Molten agarose at 50 °C, up to 5 mm deep, has to be kept in a tray by a seal on the face of a removable plate. Take the plate's landing as datum. The tray's end is 3.5 mm from the plate and 174 mm wide: a bottom plate from 4 to 6 mm high, with a 2 mm thick cheek standing on it at each side, upright to 16 mm. The agarose reaches 11 mm. The plate and its seal are pushed straight down past the tray's end by hand, again and again, so the seal mustn't catch on the bottom plate's edge. It is rinsed in detergent, and nothing may leach into the gel.

The agarose presses with only about 50 Pa, so what matters is following the small steps between bottom plate and cheeks. A soft closed-cell silicone sponge does that, soaks up no buffer and stands 50 °C. I make it 5 mm thick, so the 3.5 mm gap squeezes it by 30 %.

At 15 mm high it ends 4 mm above the deepest gel and still bears on the cheeks' upright part. The lower front edge is bevelled, 2 mm back and 3.5 mm up, to ride past the bottom plate. The full thickness starts 0.5 mm below that plate, so its whole edge is sealed.

One constant section means that an extruded self-adhesive strip is simply cut to 174 mm lengths.

The part in CadQuery (millimetres):

```python
"""Dam seal. As thick as it is when free."""

import cadquery as cq

GEL_W = 170
CHEEK_T = 2
SEAL_T = 5
TRAY_W = GEL_W + 2 * CHEEK_T
SEAL_H, SEAL_LEAD = 15, (2, 3.5)


def seal_section():
    """Its sticky back is at 0; the bevel takes it down past the bottom plate's edge."""
    return [(0, 0), (SEAL_T - SEAL_LEAD[0], 0), (SEAL_T, SEAL_LEAD[1]), (SEAL_T, SEAL_H), (0, SEAL_H)]


seal = cq.Workplane("YZ").polyline(seal_section()).close().extrude(TRAY_W / 2, both=True)

result = seal
```
